Please design the forearm body of a 3 kg robot. It holds the wrist in front and two motors behind it. Datum: the wrist axis where it crosses the roll axis; x rearward.

- Rear: the roll flange at x 185, Ø24 pilot, six M5 on Ø35 (three to each side, level and 40° up and down), a 4 mm dowel at the top of that circle, a 19 mm bore for wires.
- Front: the wrist is 64 mm wide, bends 125° both ways and sweeps back to x 75. Each side of it is carried by a Ø55 pilot in line with the wrist axis, with a Ø73 flange and four M3 on Ø66, 43 mm from the middle plane.
- Motors: two, 40 mm square and 88 mm long, the last 11 mm round, Ø35, across the arm at x 108, one 22 mm above and one 22 mm below the roll axis. They face opposite sides, each face at 43 mm. Each is screwed to a 4 mm plate, which four M3 hold on the side wall. A belt leads from each to the wrist axis.
- Between wrist and motors: a rubber blanking plug for a 60 mm hole in a 6 mm wall.

The tool pulls with 90 N, 90 mm ahead of the wrist axis. Roll torque peaks at 34 N·m. Oil mist, dust. 600 a year.

The wrist needs support from both sides and the motors need a closed room, so the body is a fork in front and a box behind. One core forms both in a sand casting of A356. It leaves a 60 mm hole between them, through which the roll flange's screws are driven; the rubber plug then closes it.

The fork is 68 mm wide and reaches back to x 78, which leaves 2 mm beside the wrist and 3 mm behind it. Each cheek is 9 mm thick. Both 55 mm bores are cut in one pass from one side, so the wrist axis runs true.

The motors are 2 mm longer than the body is wide. Each tail therefore passes through a 41 mm window in the opposite wall. They lie 44 mm apart, 4 mm more than their width.

Side walls are 7 mm, top and bottom 5 mm, and the rear wall 8 mm where the roll flange is screwed on. There the tool's pull gives 90 x 0.275 = 25 N·m. Both sides are faced flat at 43 mm for belt covers. A 4 mm drain lets oil out below.

CAD program (CadQuery, mm):

```python
"""Forearm."""

import math
import cadquery as cq

ZERO_PIN = {1: 5, 2: 5, 3: 4, 4: 4, 5: 4, 6: 3}
DRAFT = 1.2  # degrees, on sand castings
STOCK = 2  # cast on faces that are machined
LEAD_IN = 0.5
PITCH = {3: 0.5, 4: 0.7, 5: 0.8, 6: 1, 8: 1.25, 12: 1}  # by thread
CLEARANCE = {3: 3.4, 4: 4.5, 5: 5.5, 6: 6.6, 10: 11}
ROLL_CIRCLE = 35
ROLL_SCREW_ANGLES = (-40, 0, 40, 140, 180, 220)
ROLL_PILOT = 24
ROLL_DOWEL, ROLL_ZERO = 4, (8, -54.5)
FOREARM_END, FOREARM_HALF, FOREARM_WALL = 185, 43, 5
FOREARM_PLAN = [(0, 0, 44), (80, -29, 20), (181, -45, 4), (181, 45, 4), (80, 29, 20)]
FOREARM_SCREWS = [(-38.5, 0), (54, 41.5), (54, -41.5), (179, 43), (179, -43)]
FORK_GAP, FORK_DEPTH, FORK_PORT_D, FOREARM_SIDE, FOREARM_BACK = 34, 78, 60, 7, 8
SHIPPING_BOSS = (160, 15, 59)  # x, radius, depth below the roll axis
CHEEK_LUG, FOREARM_PAD = [(66.5, -52.5, 1.5), (73, -52.5, 1.5), (73, -44, 1.5), (66, -44, 1.5)], (94, 13, 1)  # both underneath; the pad: x, radius, height
WRIST_MOTOR = (107.8, 22)
WRIST_PLATE_SCREWS = [(x, y) for x in (-26.5, 33.5) for y in (-12, 12)]
MOTOR_WINDOW, CABLE_WINDOW = (111, 22, 50, 43), (160, 0, 24, 60)  # centre, size
TAIL_WINDOW, FOREARM_EARTH, BEND_ZERO = 41, (138, -22), (33, -28)  # each motor's tail passes the opposite wall
FOREARM_DRAIN = (119, 30, 4)  # x, y, diameter
CARRIER_CIRCLE = 66
COMPACT_D = 55
STRIP_HOLES = 8
POST_FOOT = 25.5


def polar(radius, angle, centre=(0, 0)):
    return centre[0] + radius * math.cos(math.radians(angle)), centre[1] + radius * math.sin(math.radians(angle))


def wrap(plane, circles, grow=0):
    """The outline of a band round the circles, grown all round."""
    discs = [((x, y), r + grow) for x, y, r in circles]
    pairs = list(zip(discs, discs[1:] + discs[:1]))
    normals = [math.degrees(math.atan2(b[1] - a[1], b[0] - a[0]) - math.acos((ra - rb) / math.dist(a, b))) for (a, ra), (b, rb) in pairs]
    band = plane.moveTo(*polar(discs[0][1], normals[-1], discs[0][0]))
    for k, ((a, ra), (b, rb)) in enumerate(pairs):
        come, go = normals[k - 1], normals[k]
        turn = (go - come) % 360
        band = band.threePointArc(polar(ra, come + turn / 2, a), polar(ra, come + turn, a)).lineTo(*polar(rb, go, b))
    return band.close()


def lean(depth, draft=DRAFT):
    return abs(depth) * math.tan(math.radians(draft))


def drafted(circles, depth, grow):
    """A body with that outline on the middle plane of the arm, which leans in toward its near end."""
    start = wrap(cq.Workplane("XZ"), circles, grow)
    end = wrap(cq.Workplane("XZ", origin=(0, -depth, 0)), circles, grow - lean(depth))
    return cq.Workplane(obj=cq.Solid.makeLoft([start.val(), end.val()], True))


def turned(plane, spots, side):
    """Round cutters with that profile, each with its mouth at a spot on the plane."""
    tool = cq.Workplane("XZ").polyline([(0, 0), *side]).close().revolve(360, (0, 0, 0), (0, 1, 0)).val()
    return plane.pushPoints(spots).eachpoint(lambda place: tool.moved(place), useLocalCoordinates=True)


def bored(plane, spots, diameter, depth, fit=False):
    """A round seat with a flat floor; one that fits is H7 and has a lead-in."""
    radius = diameter / 2
    mouth = [(radius + LEAD_IN, 0), (radius, -LEAD_IN)] if fit else [(radius, 0)]
    return turned(plane, spots, [*mouth, (radius, -depth), (0, -depth)])


def drill_side(diameter, start, depth):
    """The side of a drilled hole from start down to its point."""
    radius = diameter / 2
    return [(radius, -start), (radius, -depth), (0, -depth - radius / math.tan(math.radians(59)))]


def drilled(plane, spots, diameter, depth):
    return turned(plane, spots, drill_side(diameter, 0, depth))


def reamed(plane, spots, diameter, depth):
    return turned(plane, spots, [(diameter / 2, 0), (diameter / 2, -depth), *drill_side(diameter - 0.2, depth, depth + 1)])


def tapped(plane, spots, thread, depth):
    core, deep = thread - PITCH[thread], depth + 2.5 * PITCH[thread]
    return turned(plane, spots, [(thread / 2, 0), (thread / 2, -depth), *drill_side(core, depth, deep)])


def both_sides(body, tool):
    """Cuts the near side, and the far side with the arm rolled half a turn."""
    return body.cut(tool).cut(tool.rotate((0, 0, 0), (1, 0, 0), 180))


def forearm_blank():
    plan = [(x + STOCK if x > FORK_DEPTH * 2 else x, z, r) for x, z, r in FOREARM_PLAN]
    (x, radius, depth), (pad, pad_radius, pad_height) = SHIPPING_BOSS, FOREARM_PAD
    grow = lean(FOREARM_HALF)
    pad_body = drafted(plan, FOREARM_HALF, grow + pad_height).intersect(
        cq.Workplane("XY", origin=(pad, 0, -depth)).circle(pad_radius).extrude(depth)
    )
    lug = drafted(CHEEK_LUG, FOREARM_HALF - 2, grow).faces("<Y").edges().fillet(1)
    boss = cq.Workplane("YX", origin=(x, 0, 12 - depth)).circle(radius + 0.6).extrude(12 + STOCK, taper=3)
    return (
        drafted(plan, FOREARM_HALF + STOCK, grow)
        .union(pad_body)
        .mirror("XZ", union=True)
        .union(lug)
        .union(boss)
    )


def hollowed(body):
    start, end, inner = FORK_DEPTH + FOREARM_WALL + 1, FOREARM_END - FOREARM_BACK, FOREARM_HALF - FOREARM_SIDE
    height = 2 * (FOREARM_PLAN[3][1] + FOREARM_PLAN[3][2] - FOREARM_WALL) + 1
    room = (
        cq.Workplane("XY", origin=((start + end) / 2, 0, 0))
        .box(end - start, 2 * inner, height)
        .edges("|Y").fillet(4)
        .faces("<Y or >Y").edges().fillet(2.5)
    )
    room = room.cut(cq.Workplane("XZ").pushPoints(FOREARM_SCREWS[3:]).circle(13 / 2).extrude(FOREARM_HALF, both=True))
    fork = cq.Workplane("XY", origin=(FORK_DEPTH - 70, 0, 0)).box(140, 2 * FORK_GAP, 120).edges("|Z").fillet(2.5)
    bore = cq.Workplane("XZ").circle((COMPACT_D - 2 * STOCK - 1) / 2).extrude(FOREARM_HALF + STOCK + 1, both=True)
    port = cq.Workplane("YZ", origin=(FORK_DEPTH - 1, 0, 0)).circle(FORK_PORT_D / 2).extrude(start + 2 - FORK_DEPTH)
    body = body.cut(room).cut(fork).cut(bore).cut(port)
    for x, z, width, tall in (MOTOR_WINDOW, CABLE_WINDOW):
        window = (
            cq.Workplane("XZ", origin=(x, 4 - inner, z))
            .rect(width, tall)
            .extrude(FOREARM_HALF + STOCK + 1 - (inner - 4))
            .edges("|Y").fillet(3)
        )
        body = both_sides(body, window)
    return body


forearm = hollowed(forearm_blank())

near = cq.Workplane("XZ", origin=(0, -FOREARM_HALF, 0))
far = cq.Workplane("ZX", origin=(0, FOREARM_HALF, 0))
rear = cq.Workplane("YZ", origin=(FOREARM_END, 0, 0))

# cover seats
forearm = both_sides(forearm, cq.Workplane("XZ", origin=(72, -FOREARM_HALF, 0)).rect(236, 104).extrude(STOCK + 2))
# windows for the other motor's tail
forearm = both_sides(forearm, bored(near, [(WRIST_MOTOR[0], -WRIST_MOTOR[1])], TAIL_WINDOW, FOREARM_SIDE + 1))
# cover screws
forearm = both_sides(forearm, tapped(near, FOREARM_SCREWS, 4, 11.5))
# carrier screws
forearm = both_sides(forearm, tapped(near, [polar(CARRIER_CIRCLE / 2, angle) for angle in (45, 135, 225, 315)], 3, 11))
# motor plate screws
forearm = both_sides(forearm, tapped(near, [(WRIST_MOTOR[0] + x, WRIST_MOTOR[1] + y) for x, y in WRIST_PLATE_SCREWS], 3, 8))

# axis 5 bores, in line
forearm = forearm.cut(bored(near, [(0, 0)], COMPACT_D, 2 * FOREARM_HALF + STOCK + 1, fit=True))
forearm = forearm.cut(bored(far, [(0, 0)], COMPACT_D, 2 * LEAD_IN, fit=True))
# axis 5 zero pin
forearm = forearm.cut(reamed(near, [BEND_ZERO], ZERO_PIN[5], FOREARM_HALF - FORK_GAP + 1))
# earth screw
forearm = forearm.cut(tapped(near, [FOREARM_EARTH], 4, FOREARM_SIDE + 2))

# roll flange seat and pilot
forearm = forearm.cut(rear.rect(94, 104).extrude(6))
forearm = forearm.cut(bored(rear, [(0, 0)], ROLL_PILOT, FOREARM_BACK + 1, fit=True))
# roll screws
forearm = forearm.cut(drilled(rear, [polar(ROLL_CIRCLE / 2, angle) for angle in ROLL_SCREW_ANGLES], CLEARANCE[5], FOREARM_BACK + 1))
# roll dowel
forearm = forearm.cut(reamed(rear, [(0, ROLL_CIRCLE / 2)], ROLL_DOWEL, ROLL_DOWEL + 0.5))
# cable post screws
forearm = forearm.cut(tapped(rear, [(-STRIP_HOLES / 2, -POST_FOOT), (STRIP_HOLES / 2, -POST_FOOT)], 3, FOREARM_BACK + 1))

boss_x, boss_radius, boss_depth = SHIPPING_BOSS
# start of the zero hole, then the axis 4 zero pin
forearm = forearm.cut(bored(cq.Workplane("YZ", origin=(boss_x + boss_radius + 1, 0, 0)), [ROLL_ZERO], 6, 7))
forearm = forearm.cut(reamed(cq.Workplane("YZ", origin=(boss_x + boss_radius - 6, 0, 0)), [ROLL_ZERO], ZERO_PIN[4], 2 * boss_radius - 5))
# shipping boss and its bracket screw
under = cq.Workplane("YX", origin=(boss_x, 0, -boss_depth))
forearm = forearm.cut(under.rect(2 * boss_radius + 4, 2 * boss_radius + 4).extrude(5))
forearm = forearm.cut(tapped(under, [(0, 0)], 6, 7))
# drain
drain = cq.Workplane("YX", origin=(FOREARM_DRAIN[0], FOREARM_DRAIN[1], 8 - boss_depth))
forearm = forearm.cut(drilled(drain, [(0, 0)], FOREARM_DRAIN[2], FOREARM_WALL + 3))

result = forearm
```
